In the drill head of a seabed coring rig this wheel turns the hollow spindle with up to 1,110 N m at 720 rpm, in oil. It meshes with a hardened spur pinion of 18 teeth, module 4, whose axis is 148 mm away. Heights count from the spindle's shoulder, on which the wheel rests. The spindle's seat is 95.05 mm thick, with a key 22 mm wide and 45 mm long that stands 5 mm proud. A taper bearing's inner ring sits at 59.5 mm and must be backed by the wheel. The pinion's teeth reach from -2 to 52 mm, and the case's lid begins at 56 mm. The room is 238 mm across. Five a year.

The centre distance asks for 56 teeth. Their load is 1,110 / 0.112 = 9.9 kN. On a 50 mm face that bends a tooth to about 120 MPa, but contact pressure is near 190 x 2.5 x √(9,900 / (50 x 72) x 1.32) = 900 MPa. That decides for 42CrMo4 with induction-hardened teeth. At this volume they are hobbed on a turned blank.

The pinion overlaps the face by 2 mm at each side, so small errors in height do not matter. A collar 114 mm across rises to 59.5 mm and backs the bearing, while the toothed rim stays 6 mm below the lid.

The bore is ground to 95 mm, for a press fit of 0.05 mm. The broached keyway is 0.4 mm deeper than the key, which therefore drives by its sides.

The part in build123d (millimetres):

```python
"""Spindle gear."""

import math
from build123d import *

Z = Vector(0, 0, 1)


def polar(radius, angle):
    return radius * math.cos(math.radians(angle)), radius * math.sin(math.radians(angle))


MODULE = 4
WHEEL_TEETH = 56
BACKLASH = 0.2
GEAR_Z = 122
GEAR_W = 50
GEAR_SEAT = 95
TAPER = (90, 160, 32.5)
TAPER_Z = (80, 214)
SPINDLE_KEY = (22, 14, 45)
KEY_SINK = 9


def half_section(*corners):
    """Half the section of a turned piece, from corners (r, z) or (r, z, chamfer)."""
    points = []
    for before, corner, after in zip(corners[-1:] + corners[:-1], corners, corners[1:] + corners[:1]):
        here = Vector(corner[0], 0, corner[1])
        points += [here + (Vector(c[0], 0, c[1]) - here).normalized() * corner[2] for c in (before, after)] if len(corner) == 3 else [here]
    return Face(Wire.make_polygon(points))


def gear_face(teeth):
    """Involute spur teeth of 20 degrees, with one tooth on +x."""
    pitch, angle = MODULE * teeth / 2, math.radians(20)
    base, root, tip = pitch * math.cos(angle), pitch - 1.25 * MODULE, pitch + MODULE
    fillet = root + MODULE / 2
    start = max(base, fillet)

    def flank(r):
        roll = math.acos(min(base / r, 1))
        return math.degrees((math.pi * MODULE / 2 - BACKLASH) / (2 * pitch) + math.tan(angle) - angle - math.tan(roll) + roll)

    edges, step, land = [], 360 / teeth, math.degrees(0.1 * MODULE / root)
    for middle in [k * step for k in range(teeth)]:
        for side in (-1, 1):
            foot, (low, *involute) = middle + side * (step / 2 - land), [polar(r, middle + side * flank(r)) for r in (fillet, start, (start + tip) / 2, tip)]
            edges += [Edge.make_tangent_arc(polar(root, foot), polar(1, foot - 90 * side), low), Edge.make_three_point_arc(*involute)]
            if start > fillet:
                edges.append(Edge.make_line(low, involute[0]))
        edges += [Edge.make_line(involute[-1], polar(tip, middle - flank(tip))), Edge.make_line(polar(root, foot), polar(root, foot + 2 * land))]
    return Face(Wire(edges))


CONE_BACKS, GEAR_HUB = (TAPER_Z[0] + TAPER[2], TAPER_Z[1] - TAPER[2]), 108


def keyway(bore, width, height):
    """A bore with its keyway toward +x."""
    with BuildSketch() as way:
        Circle(bore / 2)
        Rectangle(bore / 2 + height, width, align=(Align.MIN, Align.CENTER))
    return way.sketch


def cut_teeth(teeth, start, width):
    """Hobs the open part, a blank of the teeth's outside diameter."""
    gaps = Face(Wire.make_circle(MODULE * (teeth / 2 + 2)), [gear_face(teeth).outer_wire()])
    extrude(Pos(0, 0, start) * gaps, width, Z, mode=Mode.SUBTRACT)


def tip_radius(teeth):
    return MODULE * (teeth / 2 + 1)


finished = True

hub = CONE_BACKS[1] - GEAR_Z
with BuildPart() as gear:
    revolve(half_section((GEAR_SEAT / 2, 0, 1), (tip_radius(WHEEL_TEETH), 0), (tip_radius(WHEEL_TEETH), GEAR_W), (GEAR_HUB / 2 + 3, GEAR_W), (GEAR_HUB / 2 + 3, hub), (GEAR_SEAT / 2, hub, 1)), Axis.Z)
    if finished:
        cut_teeth(WHEEL_TEETH, 0, GEAR_W)
        extrude(keyway(GEAR_SEAT, SPINDLE_KEY[0], SPINDLE_KEY[1] - KEY_SINK + 0.4), hub, mode=Mode.SUBTRACT)

result = gear.part
```
